Each guide roller of a climbing carriage turns on a 608 bearing, held to a bar by an M8 screw. This part sets the roller's distance from the bar.

- The bar's flat face carries the M8 thread
- The roller's middle plane must lie 14.12 mm from that face
- Bearing: 7 mm wide, inner ring 8 mm bore and 12.5 mm outside; only the inner ring may be touched
- The turning roller surrounds the bearing and reaches 2.5 mm past it toward the bar, with a 19 mm opening
- Radial load 200 N, screw clamp about 5 kN
- All rollers must run in one plane
- 1,200 a year

Half the bearing's width comes off the distance to the roller's middle: 14.12 - 3.5 = 10.62 mm. That is the spacer's length, and since it puts every roller in line, both ends are faced.

The outside is 12 mm. It stays within the 12.5 mm inner ring, so it can't drag on the outer one, and it leaves 3.5 mm all round inside the roller's opening. The bore is 8.2 mm, which keeps the sleeve close to the M8 screw.

The ring-shaped section is 60 mm², so a 5 kN clamp loads it to 83 MPa. 6061-T6 takes that with ample margin, and steel would add only weight on a carriage that climbs.

At 1,200 a year a bar lathe turns, bores and faces it, and tumbling clears the edges.

CAD program (CadQuery, mm):

```python
"""Roller spacer."""

import cadquery as cq

PLATE_16 = 15.88
ROLLER_BEARING = (8, 12.5, 22, 7)
RUN_Z = 62
MAST_X = -22
MAST_Y = 430
PROFILE = 40
MAST_LEFT = MAST_X - PROFILE / 2
CARRIAGE = cq.Vector(MAST_LEFT - 10, MAST_Y, RUN_Z + 300)
ROLLER_X = MAST_X - CARRIAGE.x
ROLLER_SPACER_L = ROLLER_X - ROLLER_BEARING[3] / 2 - PLATE_16

bore = 8.2
outside = 12
length = ROLLER_SPACER_L

result = cq.Workplane("XY").circle(outside / 2).circle(bore / 2).extrude(length)
```
